- The seat of a pressure relief valve on the steel cover of an oil-filled transformer.
- Below: welded oil-tight to the cover, round a 50 mm hole. Datum: the cover's top face and the hole's axis.
- Above: a bought valve with a male thread M64 x 2, which reaches 22 mm below its flange. The flange is 92 mm across.
- Seal: a flat rubber ring, 65 inside and 88 outside, squeezed to 4 mm between stand and flange.
- The valve opens at 35 kPa and must pass oil through the full 50 mm.
- Hot oil inside, weather outside. The valve can be unscrewed for service.
- 200 a year.

A thread and a sealing face that must be square to each other call for turning, both in one chucking. I start from thick S235 tube, which welds to the cover and saves drilling out the core.

The stand is 90 mm across and 60 mm high. Its 50 mm bore continues the hole in the cover, so nothing throttles the discharge.

At the top a socket 26 mm deep takes the valve. With the gasket squeezed to 4 mm, the valve's thread enters 18 mm. The stand offers 21 mm of thread and then a 5 mm undercut where the threading tool runs out, so the valve closes on its gasket and never on the socket's floor.

Outside the thread a flat ring 13 mm wide carries the whole gasket. The force is slight: 35 kPa on a 64 mm disc is about 113 N. Sealing and welding, not strength, decide the wall.

CAD program (build123d, mm):

```python
"""Relief stand."""

from build123d import *

RELIEF_STAND_D = 90
RELIEF_STAND_H = 60
RELIEF_BORE = 50
RELIEF_THREAD = 64
RELIEF_SOCKET = 26
RELIEF_UNDERCUT = 5


def rounded_outline(points):
    """A polygon of (u, v) or (u, v, corner radius)."""
    with BuildSketch() as outline:
        with BuildLine():
            Polyline(*[p[:2] for p in points], close=True)
        make_face()
        for u, v, radius in [p for p in points if len(p) == 3]:
            fillet(outline.vertices().sort_by_distance((u, v, 0))[0], radius)
    return outline.sketch


def turned(*profile):
    """A profile of (r, z) or (r, z, corner radius), revolved about z."""
    with BuildPart() as part:
        with BuildSketch(Plane.XZ):
            add(rounded_outline(profile))
        revolve(axis=Axis.Z)
    return part.part


r, bore, thread, top = RELIEF_STAND_D / 2, RELIEF_BORE / 2, RELIEF_THREAD / 2, RELIEF_STAND_H
floor = top - RELIEF_SOCKET

result = turned((bore, 0), (r, 0), (r, top), (thread, top), (thread, floor + RELIEF_UNDERCUT), (thread + 0.5, floor + RELIEF_UNDERCUT), (thread + 0.5, floor), (bore, floor))
```
